We need 100,000 a year of the load-carrying saddle of a ball-guided block, taking 3.92 kN downward from a table. Heights count from the base, widths from the rail's middle.

The table rests 13 up on four M3 screws, 20 across by 15 along, with 3.5 of full thread. The block is 27 wide, with one marked side. It straddles a rail 12 wide and 8 high, clear of a 2.5 mm shoulder beside it. Nine 2.381 mm balls a side run at 6.2 out, 5.7 up, touching at 45 degrees, and return at 11.0 out. A 0.5 mm wire, 4.45 out at ball height, must keep them in.

Each end takes a plastic cap: crush pins for 1.25 mm holes at 12 out, 10 up, and M1.6 screws at 7 out, 10.3 up, entering 2.7. Ends add 6.6 each; the block may be 40 long.

Raceways must be hard and threads tough, so the body is 16MnCr5, case hardened at the raceways only. It is parted off drawn U profile, then faced, drilled and tapped soft.

Nine balls take 21.4 mm, which sets the length at 21.7. The raceways are Gothic arches of 1.27 radius, opening 0.02 over the last 2.4 at each end so that balls load gradually. Their edges stand 1.96 from the wire, too narrow for a ball.

Return bores of 2.6 give the balls 0.2 of room. The M3 holes end flat, 0.75 above them. The channel is 12.6 wide and 8.3 high, clearing the rail by 0.3 at its sides and top, and the legs stop 3 above the base.

A strip sunk 0.3 into the top leaves two lands, so less is ground. A shallow line along one flank marks the reference side.

CAD program (FreeCAD, mm):

```python
"""Block body."""

from math import radians, tan

import FreeCAD as App
import Part
from FreeCAD import Vector

BALL_Y, BALL_Z = 6.2, 5.7  # centres of the loaded row
RACE_R, RACE_OFFSET = 1.27, 0.055  # Gothic arch with 45 degree contact
TURN_R = 2.4
RETURN_D = 2.6  # return bore and turn channel
TURN_Y = BALL_Y + TURN_R
RETURN_Y = TURN_Y + TURN_R
BODY_L, BODY_W = 21.7, 27
BODY_TOP, BODY_FOOT = 13, 3
BODY_CHAMFER = 0.5
CHANNEL_W, CHANNEL_TOP, CHANNEL_R = 12.6, 8.3, 1  # over the rail
CROWN, CROWN_L = 0.02, 2.4  # ground run-in at the raceways' ends, where a ball takes up its load
STRIP_W, STRIP_DEPTH, STRIP_R = 12.8, 0.3, 0.5  # relief between the two lands
WITNESS_Z, WITNESS_W, WITNESS_DEPTH = 8.5, 0.4, 0.15  # line that marks the datum side
MOUNT_X, MOUNT_Y = 15, 20
MOUNT_D, MOUNT_PITCH = 3, 0.5  # M3
MOUNT_DEPTH = 3.5  # full thread
TAP_LEAD, TAP_ROOM = 2, 1.5  # pitches: the tap's chamfer beyond the full thread, the hole beyond the tap
MOUNT_TAPPED = MOUNT_DEPTH + TAP_LEAD * MOUNT_PITCH
MOUNT_DRILLED = MOUNT_TAPPED + TAP_ROOM * MOUNT_PITCH
MOUTH = 0.15  # chamfer at holes, and on both sides of each joint in the balls' way
DRILL_POINT, FLAT_POINT = 140, 180  # mounting holes end flat, which leaves a wall to the return bores
SCREW_Y, SCREW_Z = 7, 10.3
SCREW_D = 1.6
SCREW_PITCH = 0.35
SCREW_DEPTH = 3.3
SCREW_TAPPED = SCREW_DEPTH + TAP_LEAD * SCREW_PITCH
SCREW_DRILLED = SCREW_TAPPED + TAP_ROOM * SCREW_PITCH
PIN_Y = 12
PIN_Z = 10
PIN_HOLE_D, PIN_HOLE_DEPTH = 1.25, 1.5
SIDES = (1, -1)
ORIGIN = Vector(0, 0, 0)
X, Y, Z = Vector(1, 0, 0), Vector(0, 1, 0), Vector(0, 0, 1)


def polygon(points):
    """A face with straight edges."""
    return Part.Face(Part.makePolygon(points + points[:1]))


def raceways(facing, length, ease, ease_l):
    """Both Gothic arches along X, opening by ease over ease_l at each end.

    facing is 1 for the rail's and -1 for the body's.
    """
    r, end = RACE_R, length / 2
    profile = polygon([
        Vector(-end, 0, 0), Vector(end, 0, 0), Vector(end, r + ease, 0),
        Vector(end - ease_l, r, 0), Vector(ease_l - end, r, 0), Vector(-end, r + ease, 0),
    ])
    flank = profile.revolve(ORIGIN, X, 360)
    y = BALL_Y + facing * RACE_OFFSET
    upper = flank.translated(Vector(0, y, BALL_Z + RACE_OFFSET))
    lower = flank.translated(Vector(0, y, BALL_Z - RACE_OFFSET))
    arch = upper.common(lower)
    return [arch, arch.mirror(ORIGIN, Y)]


def rounded_bar(length, width, height, r, z):
    """A bar along X that stands on z, with its long edges rounded."""
    bar = Part.makeBox(length, width, height, Vector(-length / 2, -width / 2, z))
    return bar.makeFillet(r, [e for e in bar.Edges if e.BoundBox.XLength > length / 2])


def body_blank(length):
    """The body without its raceways and holes."""
    x, y, c = -length / 2, BODY_W / 2, BODY_CHAMFER
    section = polygon([
        Vector(x, y - c, BODY_FOOT), Vector(x, y, BODY_FOOT + c),
        Vector(x, y, BODY_TOP - c), Vector(x, y - c, BODY_TOP),
        Vector(x, c - y, BODY_TOP), Vector(x, -y, BODY_TOP - c),
        Vector(x, -y, BODY_FOOT + c), Vector(x, c - y, BODY_FOOT),
    ])
    blank = section.extrude(Vector(length, 0, 0))
    blank = blank.cut(rounded_bar(length, CHANNEL_W, CHANNEL_TOP, CHANNEL_R, 0))
    blank = blank.cut(rounded_bar(length, STRIP_W, 4 * STRIP_R, STRIP_R, BODY_TOP - STRIP_DEPTH))
    witness = Part.makeBox(length, WITNESS_DEPTH, WITNESS_W, Vector(x, -y, WITNESS_Z - WITNESS_W / 2))
    return blank.cut(witness)


def blind_hole(d, depth, thread=None, thread_depth=0, point=DRILL_POINT):
    """A drilled hole with its point and a chamfered mouth, going down from z = 0; a thread is plain."""
    r, mouth_r = d / 2, (thread or d) / 2
    points = [(0, 0), (0, -depth - r / tan(radians(point / 2))), (r, -depth)]
    if thread:
        points += [(r, -thread_depth), (mouth_r, -thread_depth)]
    points += [(mouth_r, -MOUTH), (mouth_r + MOUTH, 0)]
    return polygon([Vector(x, 0, z) for x, z in points]).revolve(ORIGIN, Z, 360)


def ball_mouth():
    """The chamfer where the balls pass from one piece to the next, going down from z = 0."""
    r = RETURN_D / 2 + MOUTH
    return polygon([ORIGIN, Vector(0, -r, 0), Vector(0, 0, -r)]).revolve(ORIGIN, Z, 360)


mount_hole = blind_hole(MOUNT_D - MOUNT_PITCH, MOUNT_DRILLED, MOUNT_D, MOUNT_TAPPED, FLAT_POINT)
screw_hole = blind_hole(SCREW_D - SCREW_PITCH, SCREW_DRILLED, SCREW_D, SCREW_TAPPED)
pin_hole = blind_hole(PIN_HOLE_D, PIN_HOLE_DEPTH)
tracks, mouth = raceways(-1, BODY_L, CROWN, CROWN_L), ball_mouth()

body = body_blank(BODY_L)
for side in SIDES:
    body = body.cut(Part.makeCylinder(RETURN_D / 2, BODY_L, Vector(-BODY_L / 2, side * RETURN_Y, BALL_Z), X))

# holes in both end faces, left and right of the rail
for x_side in SIDES:
    for y_side in SIDES:
        # the half turn keeps the seams on the side of the rail
        turn = App.Rotation(Y, x_side * 90) * App.Rotation(Z, 0 if y_side > 0 else 180)
        for tool, y, z in (
            (mouth, RETURN_Y, BALL_Z),
            (mouth, BALL_Y, BALL_Z),
            (screw_hole, SCREW_Y, SCREW_Z),
            (pin_hole, PIN_Y, PIN_Z),
        ):
            place = App.Placement(Vector(x_side * BODY_L / 2, y_side * y, z), turn)
            body = body.cut(tool.transformed(place.toMatrix()))

for track in tracks:
    body = body.cut(track)

for x_side in SIDES:
    for y_side in SIDES:
        body = body.cut(mount_hole.translated(Vector(x_side * MOUNT_X / 2, y_side * MOUNT_Y / 2, BODY_TOP)))

result = body
Part.show(result)
```
